A round cooking grate has eighteen parallel bars of 2.5 mm wire, lying on a ring of 3.5 mm wire. The longest bars span about 400 mm. This part supports them between their ends and shares a heavy piece of food among them.

- Datum: the ring's centre. Its inside diameter is 403 mm.
- The bars lie 11 mm either side of the datum and then every 22 mm, out to 187 mm.
- The part must touch the underside of every bar while all of them still rest on the ring.
- Food weighs 40 N, spread over the whole grate.
- The charcoal grate is 85 mm below the ring.
- Heat, fat and washing up; it is finished together with the grate.
- 50,000 a year.

Using the ring's own wire size, 3.5 mm, puts the brace's top level with the ring's, so every bar touches both. It is the same mild steel, welded to ring and bars, then chromed with them.

Two cross rods would do the job, but bending them from one wire leaves one piece to load in the welding jig. The result is a hairpin with arms 140 mm apart, joined by a half circle of 70 mm radius. The two free ends butt against the inside of the ring on one side, and the bend touches it on the other. The longest bars then span 140 mm at most.

If the bars only rested on their supports, each arm would carry about 40% of the food, 16 N. Over a span of 388 mm that gives 776 Nmm, or 184 MPa, against a yield of 235.

The part in CadQuery (millimetres):

```python
"""Cooking brace. A hairpin under the bars: two cross rods in one wire.

The origin is the middle of one free end, and x runs along the arms, across the bars.
The ring's centre lies at (brace_start, brace_r, 0), which is (188.3, 70, 0).
"""

import math
import cadquery as cq

SET_DOWN = 0.045
grate_d = 410
ring_wire = 3.5
brace_r = 70

ring_radius = (grate_d - ring_wire) / 2

# Its ends butt against the inside of the ring, this far from the middle.
brace_start = math.sqrt((grate_d / 2 - ring_wire + SET_DOWN) ** 2 - (brace_r + ring_wire / 2) ** 2)

arm = brace_start + ring_radius - ring_wire + SET_DOWN - brace_r

path = (
    cq.Workplane("XY")
    .moveTo(0, 0)
    .lineTo(arm, 0)
    .threePointArc((arm + brace_r, brace_r), (arm, 2 * brace_r))
    .lineTo(0, 2 * brace_r)
)

result = cq.Workplane("YZ").circle(ring_wire / 2).sweep(path)
```
